The fingers hold this half of a pair of thinning scissors still: toothed blade, shank and ring. Datum: pivot centre on the contact plane, x toward the ring, y to the ring's side, z outward.

- The facing half lies below z = 0, and crosses this one until x = 21. Its 28 slots, 1 mm wide, run evenly from x = -65.6 to -9.5. Ours must line up. Closed, its tooth ends lie at y = -0.8 (tip) to -1.9, and its soft stop meets our ring at (59, 0.3).
- A 3.05 mm journal turns in this half. A 6 mm washer bears on it at z = 1.9 with up to 23 N.
- A rubber liner, 20.1 x 17.1 mm in its groove, is centred at (59.7, 12.4), turned 16 degrees.
- A finger rest (M2.5 x 0.35, 3 mm collar) seats 12.8 mm from that centre, at 23 degrees.

Worst loads: 25 N at the tip (x = -67.6), 200 N at the pivot, 20 N on the rest, 15 mm out. Wet hair, alcohol, oil. 6,000 a year.

The blade needs a hard edge and the ring a rounded grip, so I forge both in one piece of 420 stainless steel; 6,000 a year pays for the die. Near the heel the spine sees 25 N x 58 mm on about 2.5 mm³, or 580 MPa, so it is hardened to 53 HRC.

The plate is 2.5 mm thick, with a 6.2 mm recess 0.6 mm deep that puts the washer at z = 1.9. A 0.2 mm dish inside leaves 1.7 mm of bore: 200 / (1.7 x 3.05) = 39 MPa. Shank and ring are 5 mm thick, and the inner face is relieved by 0.3 mm out to 21.5 mm, where the halves cross.

The slots copy the facing ones. The tooth ends are straight, bevelled to 50 degrees. The inner face is bowed by 0.15 mm and hollow across, so it touches only along its edges and on a land behind the pivot. A flat seats the rest's collar.

The part in CadQuery (millimetres):

```python
"""Finger half."""

from math import cos, radians, sin, sqrt
import cadquery as cq

PLATE = 2.5  # thickness of the pivot plate; shank and ring stand as high on both sides of the shear face
BACK = [(-66, -4.9, 3), (-56, -5.3, 2.8), (-40, -5.6, 2.3), (-24, -5.8, 1.9), (-10, -5.8, 1.5), (2, -5.7, 1.5),
        (8, -5.6, 1.5), (11, -5.6, 1.5), (12.8, -5.5, 1.5), (14.4, -4.7, 1.4), (17, -3.1, 1.3)]
FRONT = [(4, 5.7, 2), (-3, 5.8, 2), (-6.5, 5.8, 2), (-9, 5.2, 1.6), (-11.5, 3.6, 1.2), (-15, 2.9, 1), (-22, 2.8, 1),
         (-40, 2.7, 1), (-58, 2.2, 1), (-66, 1.8, 1), (-69.5, 0.8, 1.2), (-70.5, -2, 1.6), (-69, -4.3, 2.2)]
FINGER_HANDLE = [(21, -0.4, 1.3), (25, 1.8, 1.4), (30, 3.8, 1.5), (36, 5.3, 1.6), (42.5, 6.3, 1.5), (46, 5.6, 1.5),
                 (50, 3.2, 1.5), (54, 1.1, 1.4), (58.5, 0.3, 1.3), (65, 2.1, 1.3), (70, 6.3, 1.2), (72.5, 13, 1.2),
                 (71.7, 17.5, 0.7), (69, 20.9, 1.2), (66, 22.8, 1.3), (61, 24.1, 1.3), (55, 22.9, 1.4), (50, 19.2, 1.5),
                 (47, 14.8, 1.6), (45, 11.9, 1.6), (42, 9.8, 1.5), (39, 9.4, 1.5), (36.2, 9.6, 1.8), (34.5, 9.7, 1.9), (33, 9.2, 1.9),
                 (30, 7.8, 1.8), (26, 6, 1.8), (21, 5.1, 2.1), (13, 5.4, 2)]
TIP, TIP_R, TIP_ARC_Y = -67.6, 3, -2.3
EDGE = [(-70, 0.6), (-38, 1.8), (-9.5, 1.9)]  # arc where the bevel of the tooth ends meets the shear plane
SHOULDER = [(-7.4, EDGE[2][1]), (-6.8, 7)]  # front of the pivot plate
SHOULDER_R = 1.2  # left by the cutter
PLUNGE = [(-10.5, -6.5), (-8, -0.5), (-7.2, 7)]  # arc where the blade's face ends
PLUNGE_R = 0.5
RIDGE_Y = -4.3  # here the blade's face leaves the plate
FACE_SLOPE, FACE_TAPER, EDGE_ANGLE = 16, 0.6, 50
SLOTS, SLOT_W = 28, 1
SLOT_ROOTS = [(-65.6, -2.3), (-32, -2.9), (EDGE[2][0], -2.7)]  # arc through the slots' bottoms
PITCH = (SLOT_ROOTS[2][0] - SLOT_ROOTS[0][0]) / (SLOTS - 1)
HOLLOW_R, HOLLOW_Y = 50, -2  # ground after hardening, in one holding with the set
HOLLOW = [(-70, 0.04), (-35, 0.1), (0, 0.1)]  # x, and depth below the ride lines
DISH, DISH_R = 0.2, 6  # depth and floor of the relief round the pivot: the plates bear only on rides and edges
RELIEF, RELIEF_FROM = 0.3, 11.5  # the inner face steps back behind the ride
RELIEF_TO, RUNOUT_R = 21.5, 3
BOW, BOW_FROM, RIDE_X = 0.15, -67, 8  # ground along a cam instead of hammered
SET = [(BOW_FROM, 0), ((BOW_FROM + RIDE_X) / 2, BOW), (RIDE_X, 0)]
FINGER_RING = cq.Location((59.7, 12.4, 0), (0, 0, 1), 16)
OPENING = (18.5, 15.5)
INSERT_H = 6.2
INSERT_WALL = 0.8
CROWN = 2.2  # the ring's bore widens by this toward the insert's faces
RECESS_D = 6.2
RECESS_H = 0.6
BORE_D = 3.1
REST_ANGLE, REST_SEAT_R = 23, 12.8
STUD_D = 2.5
SEAT_W, SEAT_HOLE_L = 8, 4.5  # the flat for the finger rest, and its hole through the ring
CLEAR = 10  # how far a cut reaches past the metal


def seat(at, angle, distance):
    """A flat on a ring's rim, its z pointing outward."""
    outward = cq.Vector(cos(radians(angle)), sin(radians(angle)), 0)
    return cq.Plane(cq.Vector(*at) + outward * distance, (0, 0, 1), outward)


REST_SEAT = seat(FINGER_RING.toTuple()[0], REST_ANGLE, REST_SEAT_R)
BLADE_FACE = cq.Plane(
    cq.Location((EDGE[2][0], RIDGE_Y, PLATE))
    * cq.Location((0, 0, 0), (0, 1, 0), -FACE_TAPER)
    * cq.Location((0, 0, 0), (1, 0, 0), -FACE_SLOPE)
)


def bow(x):
    """How far the set takes the ride lines back from the shear plane."""
    return 4 * BOW * (x - BOW_FROM) * (RIDE_X - x) / (RIDE_X - BOW_FROM) ** 2


def slot_roots():
    """The centre of each slot's round bottom."""
    arc = cq.Edge.makeThreePointArc(*[cq.Vector(x, y, 0) for x, y in SLOT_ROOTS])
    centre, radius = arc.arcCenter(), arc.radius()
    places = [SLOT_ROOTS[0][0] + i * PITCH for i in range(SLOTS)]
    return [(x, centre.y - sqrt(radius**2 - (x - centre.x) ** 2) + SLOT_W / 2) for x in places]


def plunge_points():
    """The plunge arc in the plane of the blade's face."""
    origin, normal = BLADE_FACE.origin, BLADE_FACE.zDir
    points = []
    for x, y in PLUNGE:
        z = origin.z - (normal.x * (x - origin.x) + normal.y * (y - origin.y)) / normal.z
        local = BLADE_FACE.toLocalCoords(cq.Vector(x, y, z))
        points.append((local.x, local.y))
    return points


def oval_body(handle):
    """The forged outline, with an oval edge all round."""
    rows = BACK + handle + FRONT
    points = [cq.Vector(x, y, 0) for x, y, _ in rows]
    run = [0.0]
    for a, b in zip(points, points[1:] + points[:1]):
        run.append(run[-1] + (b - a).Length)
    rim = cq.Edge.makeSpline(points, periodic=True, parameters=run)
    inward = []
    for t, row in zip(run, rows):
        tangent = rim.tangentAt(t, mode="parameter")
        inward.append(cq.Vector(-tangent.y, tangent.x, 0) * row[2])
    levels = []
    for angle in map(radians, range(-90, 91, 15)):
        rise = cq.Vector(0, 0, PLATE * sin(angle))
        level = [p + n * (1 - cos(angle)) + rise for p, n in zip(points, inward)]
        levels.append(cq.Wire.assembleEdges([cq.Edge.makeSpline(level, periodic=True, parameters=run)]))
    return cq.Workplane(obj=cq.Solid.makeLoft(levels))


def waisted_oval(grow, flare):
    """The finger opening, larger by grow at its waist and by flare more at the insert's faces."""
    ovals = []
    for side in (-1, 0, 1):
        radii = [size / 2 + grow + flare * abs(side) for size in OPENING]
        ovals.append(cq.Workplane(origin=(0, 0, side * INSERT_H / 2)).ellipse(*radii).val())
    return cq.Solid.makeLoft(ovals)


def blade_face_cut():
    """All that lies over the blade's sloping face."""
    start, middle, end = plunge_points()
    return (
        cq.Workplane(BLADE_FACE)
        .moveTo(*start)
        .threePointArc(middle, end)
        .lineTo(TIP, end[1])
        .lineTo(TIP, start[1])
        .close()
        .extrude(CLEAR)
        .edges("%CIRCLE")
        .edges("<Z")
        .fillet(PLUNGE_R)
    )


half = oval_body(FINGER_HANDLE).cut(waisted_oval(INSERT_WALL, CROWN).moved(FINGER_RING))

# Inner face, relieved behind the ride and running out into the shank
relief = (
    cq.Sketch()
    .push([((RELIEF_FROM + RELIEF_TO) / 2, RELIEF - RUNOUT_R)])
    .rect(RELIEF_TO - RELIEF_FROM + 2 * RUNOUT_R, 2 * RUNOUT_R)
    .reset()
    .vertices(">Y")
    .fillet(RUNOUT_R)
)
half = half.cut(
    cq.Workplane(cq.Plane((0, 0, 0), (0, -1, 0), (-1, 0, 0)))
    .placeSketch(relief)
    .revolve(180, (0, 0, 0), (0, 1, 0))
)
half = half.cut(
    cq.Workplane(origin=(RELIEF_FROM + RUNOUT_R + 2 * TIP, 0, -CLEAR))
    .box(-2 * TIP, 2 * CLEAR, CLEAR, centered=(False, True, False))
)

# Dish round the pivot, set and hollow
dish = (
    cq.Sketch()
    .push([((DISH_R + RUNOUT_R) / 2, DISH - RUNOUT_R)])
    .rect(DISH_R + RUNOUT_R, 2 * RUNOUT_R)
    .reset()
    .vertices(">X and >Y")
    .fillet(RUNOUT_R)
)
half = half.cut(cq.Workplane("XZ").placeSketch(dish).revolve(360, (0, 0, 0), (0, 1, 0)))
half = half.cut(
    cq.Workplane("XZ", origin=(0, CLEAR, 0))
    .moveTo(*SET[0])
    .threePointArc(SET[1], SET[2])
    .lineTo(RIDE_X, -PLATE)
    .lineTo(BOW_FROM, -PLATE)
    .close()
    .extrude(2 * CLEAR)
)
floor = [(x, HOLLOW_R + bow(x) + depth) for x, depth in HOLLOW]
half = half.cut(
    cq.Workplane(origin=(0, HOLLOW_Y, -HOLLOW_R))
    .moveTo(*floor[0])
    .threePointArc(floor[1], floor[2])
    .lineTo(HOLLOW[2][0], 0)
    .lineTo(HOLLOW[0][0], 0)
    .close()
    .revolve(180, (0, 0, 0), (1, 0, 0))
)

# Outer face, tip and shoulder
half = half.cut(blade_face_cut())
half = half.cut(
    cq.Workplane(origin=(TIP + TIP_R, TIP_ARC_Y, -CLEAR))
    .moveTo(-TIP_R, CLEAR)
    .lineTo(-TIP_R, 0)
    .threePointArc((-TIP_R * cos(radians(45)), -TIP_R * sin(radians(45))), (0, -TIP_R))
    .lineTo(0, -CLEAR)
    .lineTo(-CLEAR, -CLEAR)
    .lineTo(-CLEAR, CLEAR)
    .close()
    .extrude(2 * CLEAR)
)
shoulder = (
    cq.Sketch()
    .polygon([EDGE[2], *SHOULDER, (EDGE[2][0], SHOULDER[1][1]), EDGE[2]])
    .vertices(cq.NearestToPointSelector((*SHOULDER[0], 0)))
    .fillet(SHOULDER_R)
)
half = half.cut(cq.Workplane(origin=(0, 0, -CLEAR)).placeSketch(shoulder).extrude(2 * CLEAR))

# Bevel of the tooth ends
slant = cq.Vector(0, -cos(radians(EDGE_ANGLE)), sin(radians(EDGE_ANGLE))) * PLATE
bevel = (
    cq.Workplane(origin=(slant * -1).toTuple())
    .moveTo(*EDGE[0])
    .threePointArc(EDGE[1], EDGE[2])
    .lineTo(EDGE[2][0], CLEAR)
    .lineTo(EDGE[0][0], CLEAR)
    .close()
    .val()
)
half = half.cut(cq.Solid.extrudeLinear(cq.Face.makeFromWires(bevel), slant * 2))

# Slots
half = half.cut(
    cq.Workplane(origin=(0, 0, -CLEAR))
    .pushPoints([(x, y + CLEAR / 2) for x, y in slot_roots()])
    .slot2D(CLEAR + SLOT_W, SLOT_W, 90)
    .extrude(2 * CLEAR)
)

# Pivot bore and its recess
half = half.cut(cq.Workplane(origin=(0, 0, -CLEAR)).circle(BORE_D / 2).extrude(2 * CLEAR))
half = half.cut(cq.Workplane(origin=(0, 0, PLATE - RECESS_H)).circle(RECESS_D / 2).extrude(CLEAR))

# Seat of the finger rest
half = half.cut(cq.Workplane(REST_SEAT).rect(SEAT_W, SEAT_W).extrude(1))
half = half.cut(cq.Workplane(REST_SEAT).circle(STUD_D / 2).extrude(-SEAT_HOLE_L))

result = half
```
